The left flank of a remote-controlled mower is covered by a hollow faceted pod. This part is its rear end, joined to the finished front part.

- Datum: the lower outer corner of the joint. Coordinates are mm rearward, up and inboard.
- The joint's four corners are (0, 0, 0), (32, 75, 0), (127, 85, 94.5) and (69, −55, 94.5).
- The open inner side faces a cage tube whose surface is 96 mm inboard. Don't touch it.
- Cover the tube's lower bend, at (263, −29), from the side.
- A lug for one M6 screw, near (209, −6, 90), will be welded inside the upper rear wall.
- It gets knocks from branches, rain and hosing, and is seen by every customer, so it should continue the front part's flat facets.
- 200 a year.

Flat facets can be folded, so no press tool is needed for 200 pieces. The tail is one blank of 1 mm DC01, which folds well and takes paint. A four-sided outer face carries three flaps: upper rear, end and underside.

The flaps flare outward as they run inboard. The upper and end walls spread by about 0.6 mm for each millimetre of depth, so the open side is larger than the face and covers the tube's bend. The walls' outer faces stop 94.5 mm in. Their edges are cut square to the slanting sheet, so with the edges broken the metal reaches 94.9 mm, which leaves 1.1 mm to the tube.

The folds have a 2 mm inside radius and are relieved at their ends. Where two flaps meet, a hair gap is left for a weld. The fourth side stays open and ends on the four given corners, ready to be welded to the front part.

CAD program (CadQuery, mm):

```python
"""Left pod tail.

x runs from the machine's middle to its left, y to the rear, z up. The brief's datum lies at (435, 532, 499), and inboard is -x.
"""

import math
import cadquery as cq

EDGE_BREAK = 0.3  # brushes break the cut edges of large sheets; small pieces are tumbled instead
RELIEF_BREAK = 0.2  # they take less off the short arcs at which a bend ends
PANEL_T, PANEL_R = 1, 2
POD_OUT = 435
POD_IN = 340.5
POD_FACE = dict(chin=(52, 520), waist=(532, 499), toe=(688, 388), heel=(760, 445), seam=(564, 574.2), peak=(408, 677))
POD_EDGES = dict(under=("chin", "waist", 0.55), tail_under=("waist", "toe", 0.05), end=("toe", "heel", 0.6), rear=("heel", "peak", 0.64),
                 seam=("waist", "seam", 0.88))  # from, to, spread a millimetre inward


def beside(start, end, gap):
    """The line that runs gap to the right of start to end."""
    step = cq.Vector(end[1] - start[1], start[0] - end[0]).normalized() * gap
    return (start[0] + step.x, start[1] + step.y), (end[0] + step.x, end[1] + step.y)


def crossing(first, second):
    a, b, c, d = (cq.Vector(p) for p in (*first, *second))
    point = a + (b - a) * ((c - a).cross(d - c).z / (b - a).cross(d - c).z)
    return point.x, point.y


def break_edges(sheet, edge):
    """Chamfers the edges round both faces of a folded sheet, and less where a bend ends in a relief."""
    skin = sheet.faces().filter(lambda f: f.geomType() == "CYLINDER" or f.Area() > 1000).vals()
    outlines = [e for face in skin for e in face.Edges()]
    # an edge inside the skin, where a bend begins, occurs twice
    cut_edges = sheet.edges("%LINE").filter(lambda e: sum(e.isSame(other) for other in outlines) == 1)
    return cut_edges.chamfer(edge).clean().edges("%CIRCLE").chamfer(RELIEF_BREAK).clean()


def folded(facets, folds, thickness, radius):
    """A sheet folded into facets. Each lists its corners on the outside, anticlockwise; folds names the pairs that
    hang together. Other edges that meet are seams, which stand open by a hair for the weld."""
    facets = {name: [cq.Vector(p) for p in corners] for name, corners in facets.items()}
    edges = {name: list(zip(c, c[1:] + c[:1])) for name, c in facets.items()}
    normal = {name: (c[1] - c[0]).cross(c[2] - c[1]).normalized() for name, c in facets.items()}
    solids, spans = [], {}
    for name in facets:
        plane, lines, mates = cq.Plane(facets[name][0], normal=normal[name]), [], []
        for a, b in edges[name]:
            mate = next((n for n in facets if n != name and (b, a) in edges[n]), None)
            back = 0
            if mate is not None:
                lean = math.tan(normal[name].getAngle(normal[mate]) / 2)
                is_fold = (name, mate) in folds or (mate, name) in folds
                back = (radius + thickness) * lean if is_fold else thickness * lean + 0.15
            lines.append(beside(*(plane.toLocalCoords(p).toTuple()[:2] for p in (a, b)), -back))
            mates.append(mate)
        outline = [crossing(a, b) for a, b in zip(lines[-1:] + lines, lines)]
        corners = [plane.toWorldCoords(p) for p in outline]
        spans.update({(name, mate): (a, b) for mate, a, b in zip(mates, corners, corners[1:] + corners[:1])})
        solids.append(cq.Workplane(plane).polyline(outline).close().extrude(-thickness).val())
    for first, second in folds:
        (a, b), (c, d) = spans[first, second], spans[second, first]
        way, out = (b - a).normalized(), normal[first]
        a, b = a + way * (max(0, (d - a).dot(way)) + thickness), b + way * (min(0, (c - b).dot(way)) - thickness)  # relieved at both ends
        angle = math.degrees(out.getAngle(normal[second]))
        hinge = cq.Plane(a - out * (radius + thickness), way, way.cross(out))
        bend = (
            cq.Workplane(hinge)
            .moveTo(0, radius)
            .rect((b - a).Length, thickness, centered=False)
            .revolve(angle, (0, 0), (1, 0))
        )
        solids.append(bend.val())
    return cq.Workplane(obj=solids[0].fuse(*solids[1:], tol=1e-5).clean())


def pod_line(edge, x):
    """Where a facet of the pod lies at x from the middle."""
    start, end, spread = POD_EDGES[edge]
    return beside(POD_FACE[start], POD_FACE[end], spread * (POD_OUT - x))


def pod_corner(first, second, x):
    return x, *crossing(pod_line(first, x), pod_line(second, x))


POD_SEAM = [pod_corner("under", "tail_under", POD_OUT), pod_corner("seam", "rear", POD_OUT), pod_corner("seam", "rear", POD_IN), pod_corner("under", "tail_under", POD_IN)]

waist, seam, seam_in, waist_in = POD_SEAM
toe, toe_in = (pod_corner("tail_under", "end", x) for x in (POD_OUT, POD_IN))
heel, heel_in = (pod_corner("end", "rear", x) for x in (POD_OUT, POD_IN))
facets = dict(face=[waist, toe, heel, seam], rear=[seam, heel, heel_in, seam_in], end=[heel, toe, toe_in, heel_in], under=[toe, waist, waist_in, toe_in])
tail = folded(facets, [("face", "rear"), ("face", "end"), ("face", "under")], PANEL_T, PANEL_R)

result = break_edges(tail, EDGE_BREAK)
```
